This is the core of a friction wheel that drives a small generator from a rail. It sits on a 15 mm shaft between a shoulder and a retaining ring 22 mm apart. A parallel key of 5 x 5 x 16 mm, standing 2 mm out of the shaft, passes the torque. Outside, it carries a polyurethane tyre, 22 mm wide with a bore of 88.1 mm. The rail presses on the wheel with 570 N, and a dry rail can load it with 15 N m before the tyre slips. The robot has no mass to spare, so the core should be light. One goes into each of 60 robots a year, in damp mine air.

A disc of 88 x 22 mm fills the room between shaft and tyre, with 0.05 mm all round for glue. Solid, it would weigh about 1 kg. Six holes of 22 mm on a radius of 28 mm take out 0.4 kg and still leave a 5 mm rim under the tyre and 6 mm spokes between them.

I turn it from S235, ream the bore to 15 mm so that it slides onto the shaft, and broach a 5 mm keyway 2.3 mm deep. Bare, it would rust in the damp, so it is then zinc-plated, 8 µm thick. That narrows the bore by 0.016 mm, so I ream it that much over, and the 15 mm holds after plating. At 15 N m the key pushes with 15/0.0075 = 2000 N. On its 11 mm of straight flank and 2 mm of height that is 91 MPa, which mild steel stands.

One of the holes lies in line with the keyway, and 7 mm of steel remains between them. The full 22 mm of length fits between shoulder and ring, so the hub needs no other fastening.

The part in build123d (millimetres):

```python
"""Friction hub."""

from build123d import *

EDGE = 0.5
KEYS = {4: (10, 2.5, 1.8), 5: (16, 3, 2.3)}  # DIN 6885 A: length, depth in the shaft and in the hub
FRICTION_W = 22
FRICTION_HOLES = (6, 28, 22)
FRICTION_HUB = [(88, FRICTION_W)], [(15, FRICTION_W)]


def length(steps):
    return sum(run for _, run in steps)


def contour(steps, inside=False, chamfers=None):
    """Corners (r, z) along steps of (diameter, length). Edges that stand out are chamfered, but for those of grooves; larger chamfers go by their diameter."""
    corners, z, out, chamfers = [], 0, -1 if inside else 1, chamfers or {}
    for k, (d, run) in enumerate(steps):
        for j, end, way in ((k - 1, z, 1), (k + 1, z + run, -1)):
            drop = out * (d - steps[j][0]) / 2 if 0 <= j < len(steps) else 9
            beside_groove = 0 < j < len(steps) - 1 and steps[j][1] <= 4 and out * steps[j][0] < out * steps[2 * j - k][0]
            c = 0 if d == 0 or drop <= 0 or beside_groove else chamfers.get(d, min(EDGE, drop / 2, run / 4))
            corners += [(d / 2 - out * c, end), (d / 2, end + way * c)][::way] if c else [(d / 2, end)]
        z += run
    return corners


def half_section(outside, inside=None, chamfers=None):
    """The sketch that a turned piece is revolved from."""
    with BuildSketch(Plane.XZ) as section:
        Polygon(*contour(outside, chamfers=chamfers), *reversed(contour(inside or [(0, length(outside))], True)), align=None)
    return section.sketch


def keyway(width, bore):
    with BuildSketch() as slot:
        Rectangle(bore / 2 + KEYS[width][2], width, align=(Align.MIN, Align.CENTER))
    return slot.sketch


ON_FLOOR, CUT = (Align.CENTER, Align.CENTER, Align.MIN), Mode.SUBTRACT

with BuildPart() as p:
    revolve(half_section(*FRICTION_HUB), Axis.Z)
    extrude(keyway(5, 15), FRICTION_W, mode=CUT)
    with PolarLocations(*FRICTION_HOLES[1::-1]):
        Cylinder(FRICTION_HOLES[2] / 2, FRICTION_W, align=ON_FLOOR, mode=CUT)

result = p.part
```
